Job: close the battery opening in the deck of a firefighting robot, tight to IP67. The opening is 312 mm long and 400 mm wide. From its centre, the deck has twelve M8 threads: at 168 and 56 mm fore and aft on the lines 212 mm left and right, and at 71 mm left and right on the lines 168 mm fore and aft. A 2 mm rubber gasket, 24 mm wide round the opening, lies between. It must be squeezed by 0.3 mm everywhere and pushes back with about 0.7 N/mm². A relief valve limits the pressure inside to 0.1 bar. Two steel lifting handles will be welded on top. Water, heat and soot above. 100 a year.

Pressure hardly matters here: 0.1 bar on the opening is only 1.25 kN. The gasket decides the thickness, because the lid must not bow up between screws that are 141 mm apart.

A 24 mm strip of the rim carries 0.7 × 24 = 17 N/mm. As a beam fixed at both screws it rises 0.08 mm if it is 8 mm thick, and 0.64 mm if it is 4 mm. The second is more than the whole squeeze and would leak, so the lid is 8 mm plate.

Even so, 0.3 mm of squeeze at the screws would leave only 0.22 mm midway between them. The screws must therefore squeeze the gasket by 0.45 mm, to 1.55 mm. It then pushes back with 0.7 × 0.45 / 0.3 = 1.05 N/mm², the lid rises 0.12 mm, and 0.33 mm is left midway.

It is one flat piece of S235, which takes the welded handles, laser-cut to 360 × 448 mm so that it covers the gasket's full width. The corners are rounded to 8 mm. The twelve holes are 8.5 mm, close enough to the M8 screws for a bonded sealing washer under each head. It weighs about 10 kg. Paint protects it.

The model, in CadQuery:

```python
"""Battery lid. x points aft and y to the right; the opening's centre is at x = -340, y = 0, and the lid's underside at z = 0."""

from math import dist
import cadquery as cq

LID_T = 8
LID_LAP = 24
HATCH_HALF = 200
BATTERY_HATCH = (-496, -184)


def spaced(corners, most):
    """Places round a polygon: one at each corner, and evenly between."""
    runs = [(a, b, int(dist(a, b) // most) + 1) for a, b in zip(corners, corners[1:] + corners[:1])]
    return [(round(a[0] + (b[0] - a[0]) * k / n), round(a[1] + (b[1] - a[1]) * k / n)) for a, b, n in runs for k in range(n)]


LAP, LID_Y = LID_LAP / 2, HATCH_HALF + LID_LAP / 2
BATTERY_LID_SCREWS = spaced([(BATTERY_HATCH[0] - LAP, -LID_Y), (BATTERY_HATCH[1] + LAP, -LID_Y), (BATTERY_HATCH[1] + LAP, LID_Y), (BATTERY_HATCH[0] - LAP, LID_Y)], 145)
hole = 8.5

lid = (
    cq.Workplane("XY")
    .moveTo(sum(BATTERY_HATCH) / 2, 0)
    .rect(BATTERY_HATCH[1] - BATTERY_HATCH[0] + 2 * LID_LAP, 2 * (HATCH_HALF + LID_LAP))
    .extrude(LID_T)
    .edges("|Z")
    .fillet(8)
    .faces(">Z")
    .workplane(origin=(0, 0, LID_T))
    .pushPoints(BATTERY_LID_SCREWS)
    .hole(hole)
)

result = lid
```
